Design the lever that holds a breaker's spring-loaded cradle until a trip bar lets it go. It turns on a 7 mm pin, the datum. The cradle's tail, 4 mm thick, ends 8 mm in front and 10 mm above, and pushes up with 300 N at rest, briefly nearly 400 N; it travels on a 52 mm radius about a point 60 mm in front and 10 mm above. The trip bar's catch has its edge 20 mm behind the pin and its top 4 mm below it, and must be overlapped by 1 mm. A return spring, 7 mm outside with 0.7 mm wire, presses forward 19 mm above the pin, its end 1 mm behind it. Once the catch has gone, the tail alone must throw the lever back, greased or dry, and on reset it must be able to pass down again. 20,000 are made a year.

Two small faces carry the load and must stay sharp, so the latch is blanked from 4 mm case-hardening steel, hardened, then ground on hook and heel.

- **Hook:** it overlaps the tail by 1.6 mm. Its face slopes 4°, so the tail's push passes the pin at 7.3 mm or more. Friction works on a 10.5 mm lever, and with the pin's own friction taken off, the latch still opens at a coefficient of about 0.5.
- **Heel:** it reaches 21 mm back, 1 mm over the catch's edge. The long lever cuts the load to 300 x 8 / 21, about 115 N, which keeps the trip force low.
- **Front edge:** above the hook it leans back, clear of the tail. The tail's end is rounded to its 52 mm radius for about 20 mm below the tip, so after a trip it holds the latch back. On reset it slides down past the hook, which then springs over the tip.
- **Spring nose:** 3.6 x 4 mm, with a 5.4 mm diagonal that fits the spring's 5.6 mm bore.

The hub has a 7.1 mm hole, and its inside corners are rounded for hardening.

CAD program (build123d, mm):

```python
"""Latch. About its pin. The cradle throws the ground hook back, greased or dry, once the ground heel has left the catch."""

from math import cos, radians, sin
from build123d import *

SEAM = 68
CRADLE_AT = (19, 68)
LATCH_AT = (-41, 58)
TRIP_AT = (-62, SEAM)
HARD_T = 4
FRAME_HOLE = 7.1
HUB_R = 7.6
TAIL_R = 52
BITE = 1.6
BITE_SLANT = 4
LEDGE_H = 54
LATCH_SPRING_H = 77
LATCH_BACK = -42


def toward(p, length, angle):
    return p[0] + length * cos(radians(angle)), p[1] + length * sin(radians(angle))


def less(p, q):
    return p[0] - q[0], p[1] - q[1]


ORIGIN = (0, 0)
TAIL_TIP = toward(CRADLE_AT, TAIL_R, 180)
CUT = Mode.SUBTRACT


def outline(*corners):
    """A polygon; a corner's third number is its radius."""
    with BuildSketch(mode=Mode.PRIVATE) as sketch:
        Polygon(*[c[:2] for c in corners], align=None)
        for x, y, radius in (c for c in corners if len(c) == 3):
            fillet(sketch.vertices().sort_by_distance((x, y, 0))[0], radius)
    face = sketch.face()
    return add(face if face.normal_at().Z > 0 else -face)


def holes(d, *places):
    with Locations(*places):
        Circle(d / 2, mode=CUT)


HEEL = less((TRIP_AT[0], LEDGE_H), LATCH_AT)
stock = 0

tip, (x, y) = less(toward(TAIL_TIP, stock, -90), LATCH_AT), toward(HEEL, stock, -90)
back, tang = less((LATCH_BACK, LATCH_SPRING_H), LATCH_AT)
with BuildPart() as latch:
    with BuildSketch():
        outline(toward(tip, BITE, -BITE_SLANT), (6.5, tang + 4.5, 2), (back, tang + 4.5), (back, tang + 1.8, 0.5), (back - 4, tang + 1.8, 1), (back - 4, tang - 1.8, 1),
                (back, tang - 1.8, 0.5), (back, 11, 2), (-6, 5.5, 3), (x + 2, 3.5, 1), (x, 1.5), (x, y), (x + 7, y, 3),
                (-5.5, -HUB_R, 5), (HUB_R, -HUB_R, 7), (HUB_R, 3, 5), (*toward(tip, -1.5, -BITE_SLANT), 0.6))
        holes(FRAME_HOLE, ORIGIN)
    extrude(amount=HARD_T / 2, both=True)

result = latch.part
```
